In the shop, a pipe wrench hangs by its tail and has to show its price and barcode on a flat field at least 30 mm square, readable without taking it down. The label goes on a 40 mm length of the painted grip, whose section tapers from 28×17 mm at one end (edges 13 and 15 mm from the centreline) to 26×15 mm at the other (13 mm each side), with edges rounded to about 2.5 mm and a hollow along each broad side. It must stay on through handling and damp storage; 30,000 a year.

The grip's broad sides are hollow and less than 30 mm wide, so no flat field of the size asked fits on them. The label therefore wraps round the grip and runs on past one edge as a flag.

It is 40 mm wide. From the grip's edge it goes over one broad side, round the other edge and back along the second side, bridging both hollows. The free end reaches 53 mm from the centreline, so 38 to 40 mm stands clear as a flat field.

The material is self-adhesive PET film, which damp doesn't soften. At 0.2 mm it is stiff enough for the flag and still bends round the edges, where its inside radius is 3 mm. A steel-rule die cuts it as a flat blank of one thickness, and it is wrapped on by hand. The flag is a single layer, so its back would be bare adhesive that picks up dirt and sticks to hands and to the next wrench. Before the blank is cut, a varnish is therefore printed over the adhesive on the last 40 mm toward the free end. It covers the flag's back up to the grip's edge, and the adhesive stays bare wherever the film lies on the grip.

CAD program (CadQuery, mm):

```python
"""Label."""

import cadquery as cq

GRIP = [(128, 13, 7.5, 2.5), (205, 11.5, 6.5, 2), (291, 15, 8.5, 2)]
JAW_EDGE = [(-59, 22.5, 11, 2), (-22, 17, 11, 3.5), (20, 14, 10, 3), (88, 13, 8.5, 2.5), *GRIP]
HOUSING = [(-59, 48, 12.5, 8), (-48, 59, 12.5, 8), (-36, 65.5, 12.5, 8), (-22, 68.5, 12.5, 8), (-12, 67.5, 12.5, 8)]
NUT_RIB = [(-5, 64, 14, 8), (3, 57, 14, 7)]
NUT_EARS = [(18, 34, 14, 3), (27, 37.5, 13.5, 2.5), (33, 32.5, 13, 2.5), (45, 20.5, 11.5, 2.5)]
HOOK_EDGE = [*HOUSING, *NUT_RIB, *NUT_EARS, (57, 17, 10.5, 2.5), (88, 15, 8.5, 2.5), *GRIP]
LABEL_X, LABEL_T, LABEL_R, LABEL_GLUE = (88, 128), 0.2, 3, 0.03
FLAG_Y = 53  # free end; the last 40 mm toward it have varnish over the adhesive


def edge_at(rows, x):
    """An edge's y, half thickness and radius at x, on curves that pass through its rows without overshoot."""
    rates = [[(v - u) / (b[0] - a[0]) for u, v in zip(a[1:], b[1:])] for a, b in zip(rows, rows[1:])]
    inner = [[2 * p * q / (p + q) if p * q > 0 else 0 for p, q in zip(a, b)] for a, b in zip(rates, rates[1:])]
    slopes = [rates[0], *inner, [0, 0, 0]]
    k = min(sum(row[0] <= x for row in rows), len(rows) - 1) - 1
    step = rows[k + 1][0] - rows[k][0]
    t = (x - rows[k][0]) / step
    return [(1 - t) ** 2 * ((1 + 2 * t) * a + t * step * p) + t * t * ((3 - 2 * t) * b + (t - 1) * step * q)
            for a, b, p, q in zip(rows[k][1:], rows[k + 1][1:], slopes[k], slopes[k + 1])]


def label_corners(x, gap):
    """The label's way round the handle at x, gap away from it: (y, z) from the hook's side over the top to the flag."""
    (y0, h, _), (y1, _, _) = edge_at(JAW_EDGE, x), edge_at(HOOK_EDGE, x)
    y0, y1, h = y0 + gap, y1 + gap, h + gap
    return [(y1, -5), (y1, h), (-y0, h), (-y0, -h), (FLAG_Y, -h)]


def rounded_path(sketch, corners, radius):
    """Draws on from the first corner to the last, with the square corners between them rounded."""
    points = [cq.Vector(*corner, 0) for corner in corners]
    for a, b, c in zip(points, points[1:], points[2:]):
        start = b + (a - b).normalized() * radius
        end = b + (c - b).normalized() * radius
        sketch = sketch.lineTo(start.x, start.y).tangentArcPoint(end, relative=False)
    return sketch.lineTo(*corners[-1])


def label_section(x):
    """The label's closed outline at x."""
    inner = label_corners(x, LABEL_GLUE)
    outer = label_corners(x, LABEL_GLUE + LABEL_T)[::-1]
    sketch = cq.Workplane("YZ", origin=(x, 0, 0)).moveTo(*inner[0])
    sketch = rounded_path(sketch, inner, LABEL_R).lineTo(*outer[0])
    return rounded_path(sketch, outer, LABEL_R + LABEL_T).close().val()


label = cq.Solid.makeLoft([label_section(x) for x in LABEL_X], True)

result = cq.Workplane(obj=label)
```
